If the forks catch on a rack while the mast comes down, the fork carriage must not run out of the top of its rails; two of these parts, 400 a year, catch its side plates. From the mast's middle and the front face of a top cross member, 20 mm thick and 110 mm high, each side plate spans x = 230 to 255 and has a flat top from 25 mm ahead of that face, and the rail begins at x = 260. At the end of normal travel the side plates' tops are 30 mm above the cross member's lower edge, and contact may come only 15 mm later; allow 10 kN on one stop. The carriage goes in and out from above, so the stops must come off.

A block of S355 bar, 30 x 60 mm and sawn 60 mm long, is screwed to the cross member's front. It stands 5 mm clear of the rail and covers the side plate's full thickness over 35 mm of its flat top: 10 kN on 875 mm² is 11 MPa.

The load acts about 43 mm ahead of the cross member and tries to prise the block's lower edge away: 430 N m. Two M12 screws, one above the other and 30 mm apart, hold it. The lower one takes about 9 kN, well below its preload.

The screws run through 13.5 mm holes into threads in the cross member, so the block comes off from the front. The holes leave 8 mm of steel on each side, which is why the block is 30 mm wide and not just the plate's 25.

CAD program (build123d, mm):

```python
"""Carriage stop. Screwed on once the carriage is in; a carriage side meets it if the forks are held up while the mast lowers.

The origin is the middle of the block's lower rear edge: on the cross member's front face, 240 to either side of the mast's middle
and 45 above the cross member's lower edge. y points toward the forks, z up."""

import math
from build123d import *

UP = (0, 0, 1)
RIGHT = (1, 0, 0)
FORE = (0, 1, 0)
CLEAR = {3: 3.4, 4: 4.5, 5: 5.5, 6: 6.6, 8: 9, 10: 11, 12: 13.5, 16: 17.5, 20: 22}
CUT = Mode.SUBTRACT
TOP_STOP = (30, 60, 60)
TOP_STOP_HOLE_Z = (15, 45)


def level(z):
    return Plane.XY.offset(z)


def at(point, axis=UP, across=None):
    """A place whose z lies along axis and whose x lies along across."""
    across = across or (RIGHT if abs(Vector(axis).Z) > 0.99 else Vector(UP).cross(Vector(axis)))
    return Plane(point, x_dir=across, z_dir=axis).location


def outline(*corners, mode=Mode.ADD):
    """A polygon; a corner (u, v, r) is rounded."""
    points, stops = [Vector(*c[:2]) for c in corners], []
    for k, corner in enumerate(corners):
        p, r = points[k], corner[2] if len(corner) > 2 else 0
        a, b = (points[k - 1] - p).normalized(), (points[(k + 1) % len(points)] - p).normalized()
        half = math.radians(a.get_angle(b)) / 2
        stops.append([p + a * (r / math.tan(half)), p + (a + b).normalized() * (r / math.sin(half) - r), p + b * (r / math.tan(half))] if r else [p])
    edges = []
    for here, after in zip(stops, stops[1:] + stops[:1]):
        edges += [Edge.make_three_point_arc(*here)] if len(here) > 1 else []
        edges += [Edge.make_line(here[-1], after[0])] if (here[-1] - after[0]).length > 1e-6 else []
    face = Face(Wire(edges))
    add(face if face.normal_at().Z > 0 else -face, mode=mode)


def span(u0, u1, v0, v1, r=0, mode=Mode.ADD):
    outline((u0, v0, r), (u1, v0, r), (u1, v1, r), (u0, v1, r), mode=mode)


def block(x0, x1, y0, y1, z0, z1, r=0, mode=Mode.ADD):
    """A box with its upright edges rounded."""
    with BuildSketch(level(z0)) as plan:
        span(x0, x1, y0, y1, r)
    extrude(plan.sketch, z1 - z0, dir=UP, mode=mode)


def boss(d, start, way, length, mode=Mode.ADD):
    with Locations(at(start, way)):
        Cylinder(d / 2, length, align=(Align.CENTER, Align.CENTER, Align.MIN), mode=mode)


def drill(d, start, way, length):
    boss(d, start, way, length, CUT)


width, depth, height = TOP_STOP
with BuildPart() as stop:
    block(-width / 2, width / 2, 0, depth, 0, height)
    for z in TOP_STOP_HOLE_Z:
        drill(CLEAR[12], (0, 0, z), FORE, depth)

result = stop.part
```
